This bracket joins a landing leg to the underside of a drone's body. The datum is the point where the leg's axis meets that underside, with x outboard and z up.

Four M3 bolts, which also clamp the arm above, come up through the body plate at x = -24.5 and 15.5, y = ±19. They can be longer to suit. Midway between the inboard two, at x = -24.5, y = 0, an M3 screw that keys the arm goes in from below after the bracket. Its head, 5.5 mm across and 3 mm high, bears on the plate and needs room. The leg is a 20 mm laminate tube that leans outwards by 21 degrees. Its upper end is 11 mm down its axis from the datum, and it has a 3.2 mm hole across it, along y, 45 mm down. It must neither slip nor turn, yet come out in the workshop. The battery box starts 18 mm below the plate and reaches to x = -23.

A hard landing puts 147 N upwards on the skid, 150 mm outboard and 390 mm down. We make 200 a year.

About the outboard bolts the landing gives 147 x 0.1345 = 19.8 N m. Over the 40 mm between the bolt rows that pulls the inboard pair with 494 N, or about 250 N a bolt, which M3 carries.

I mill the bracket from one block of 6061-T6, with the socket cut on an angle plate at 21 degrees. A 4 mm flange has an ear for each bolt, and a wedge 24 mm wide ties the socket to it.

The socket is bored to 20.1 mm and holds the tube over 41 mm. It is slit at its lower end, with two M2.5 screws in a lug on the inboard side to pinch the tube. Pinching alone might let the leg twist, so a 3 mm cross hole takes a spring pin, tight here and clear in the tube.

The socket's wall is only 1.45 mm, and an oval window, 10 x 17 mm, goes through both its sides. I expect this to be the first place to yield in a drop, so it needs a landing test.

CAD program (build123d, mm):

```python
"""Leg bracket. Its origin is where the leg's axis meets the bottom plate."""

import math
from build123d import *

ARM_Z = 427
TUBE_PLAY = 0.1  # of a socket round its tube, which is sanded to +-0.05
CLEAR = {2.5: 2.7, 3: 3.2}
PINCH_SPOT = 4.8
SLIT_W = 1
SAW_D = 40
CLAMP_RS = (60, 100)
CLAMP_H = 40
BOLT_SPAN = 38
BOTTOM_T = 3
DECK_Z = ARM_Z - CLAMP_H / 2  # top of the bottom plate
BELLY_Z = DECK_Z - BOTTOM_T
SPLAY, TRACK = 21, 468
LEG_D = 20
CAP_D = 29
SKID_Z = CAP_D / 2
LEG_SOCKET_D = 23
SIN, COS = math.sin(math.radians(SPLAY)), math.cos(math.radians(SPLAY))
LEG_TO_BELLY = (BELLY_Z - SKID_Z) / COS
BRACKET_X = TRACK / 2 - LEG_TO_BELLY * SIN  # where the leg's axis meets the bottom plate
FOOT_T, FOOT_EAR, FOOT_WAIST, WEDGE_W, WEDGE_FACE = 4, 5, -16, 24, 12
WEDGE_X = (WEDGE_FACE * SIN - LEG_SOCKET_D / 2 * COS, 16)
BRACKET_SEAT, BRACKET_L, BRACKET_BORE = 11, 52, LEG_D + TUBE_PLAY
LEG_LUG_W, LEG_LUG_OUT, LEG_LUG_L, LEG_SCREW_X, LEG_SCREWS, LEG_BLEND = 10, 17.5, 14, -13.8, (42, 48), 6.5
LEG_LUG_ROOT, LEG_LUG_SEAT = 3.5, 4
LEG_WINDOW_AT, LEG_WINDOW = 30, (10, 17)
LEG_CROSS_AT, LEG_SLIT_END = 45, 36
LEG_PIN_D = 3
MIN, MID, MAX = Align.MIN, Align.CENTER, Align.MAX


def rounded(corners):
    """A face from corners (x, y) or (x, y, radius)."""
    with BuildSketch() as outline:
        with BuildLine():
            Polyline(*[c[:2] for c in corners], close=True)
        make_face()
        for x, y, radius in [c for c in corners if len(c) > 2]:
            fillet(outline.vertices().sort_by_distance((x, y, 0))[0], radius)
    return outline.sketch


def turned(profile, axis=Axis.X):
    """A body of revolution from (place along the axis, diameter)."""
    points = [(s, d / 2) if axis == Axis.X else (d / 2, s) for s, d in profile]
    with BuildPart() as body:
        with BuildSketch(Plane.XY if axis == Axis.X else Plane.XZ):
            with BuildLine():
                Polyline(*points, close=True)
            make_face()
        revolve(axis=axis)
    return body.part


def rod(d, start, end):
    """A cylinder between two points, to bore with."""
    way = Vector(end) - Vector(start)
    return Solid.make_cylinder(d / 2, way.length, Plane(start, z_dir=way))


FOOT_HOLES = [(r - BRACKET_X, s * BOLT_SPAN / 2) for r in CLAMP_RS for s in (-1, 1)]
DOWN_LEG = Plane((0, 0, 0), x_dir=(COS, 0, SIN), z_dir=(-SIN, 0, COS))  # the leg runs down this plane's -z


def foot_outline():
    """The bracket's flange: an ear for each of the four clamp bolts."""
    (x0, y), (x1, _), w = FOOT_HOLES[1], FOOT_HOLES[3], WEDGE_W / 2 + 1
    half = [(WEDGE_X[1], w, 4), (x1 + FOOT_EAR, w + 4, 2), (x1 + FOOT_EAR, y + FOOT_EAR, FOOT_EAR), (x0 - FOOT_EAR, y + FOOT_EAR, FOOT_EAR),
            (x0 - FOOT_EAR, w, 3), (FOOT_WAIST, w, 5)]
    return rounded([*half, *[(c[0], -c[1], c[2]) for c in half[::-1]]])


def leg_socket_section():
    with BuildSketch() as section:
        Circle(LEG_SOCKET_D / 2)
        Rectangle(LEG_LUG_OUT, LEG_LUG_W, align=(MAX, MID))
        fillet([v for v in section.vertices() if -LEG_SOCKET_D / 2 < v.X < 0], LEG_BLEND)
    return section.sketch


def leg_lug_relief():
    """From the side, along the leg: what is cut from the pinch rib to leave its lug."""
    x, z = -LEG_SOCKET_D / 2, -BRACKET_L + LEG_LUG_L
    return rounded([(x, -WEDGE_FACE), (x - 10, -WEDGE_FACE), (x - 10, z), (x, z, LEG_LUG_ROOT)])


LEG_SAW_X = -LEG_D / 2 + 2 - SAW_D / 2

along = lambda x, y, s: DOWN_LEG.from_local_coords((x, y, -s))
beside = Plane((0, 0, 0), x_dir=DOWN_LEG.x_dir, z_dir=(0, -1, 0))
with BuildPart() as bracket:
    with Locations((WEDGE_X[0], 0, 0)):
        Box(WEDGE_X[1] - WEDGE_X[0], WEDGE_W, BRACKET_L, align=(MIN, MID, MAX))
    split(bisect_by=DOWN_LEG.offset(-WEDGE_FACE))
    extrude(foot_outline(), amount=FOOT_T, dir=(0, 0, -1))
    extrude(DOWN_LEG.offset(-WEDGE_FACE) * leg_socket_section(), amount=BRACKET_L - WEDGE_FACE, dir=-DOWN_LEG.z_dir)
    extrude(beside * leg_lug_relief(), amount=WEDGE_W, both=True, mode=Mode.SUBTRACT)
    add(rod(BRACKET_BORE, along(0, 0, BRACKET_SEAT), along(0, 0, BRACKET_L)), mode=Mode.SUBTRACT)
    add(DOWN_LEG.location * turned([(-BRACKET_L, 0), (-BRACKET_L, BRACKET_BORE + 0.8), (0.4 - BRACKET_L, BRACKET_BORE), (0.4 - BRACKET_L, 0)], Axis.Z), mode=Mode.SUBTRACT)
    with BuildSketch(beside):
        with Locations((0, -LEG_WINDOW_AT)):
            SlotOverall(*LEG_WINDOW[::-1], rotation=90)
        with Locations((0, -LEG_CROSS_AT)):
            Circle(LEG_PIN_D / 2)
    extrude(amount=WEDGE_W, both=True, mode=Mode.SUBTRACT)
    with BuildSketch(beside):
        with Locations((LEG_SAW_X, -LEG_SLIT_END - SAW_D / 2)):
            SlotCenterToCenter(SAW_D, SAW_D, rotation=90)
    extrude(amount=SLIT_W / 2, both=True, mode=Mode.SUBTRACT)
    for s in LEG_SCREWS:
        add(rod(2.5, along(LEG_SCREW_X, 0, s), along(LEG_SCREW_X, WEDGE_W, s)), mode=Mode.SUBTRACT)
        add(rod(CLEAR[2.5], along(LEG_SCREW_X, 0, s), along(LEG_SCREW_X, -WEDGE_W, s)), mode=Mode.SUBTRACT)
        add(rod(PINCH_SPOT, along(LEG_SCREW_X, -LEG_LUG_SEAT, s), along(LEG_SCREW_X, -WEDGE_W, s)), mode=Mode.SUBTRACT)
    for x, y in FOOT_HOLES:
        add(rod(CLEAR[3], (x, y, 0), (x, y, -FOOT_T)), mode=Mode.SUBTRACT)

result = bracket.part
```
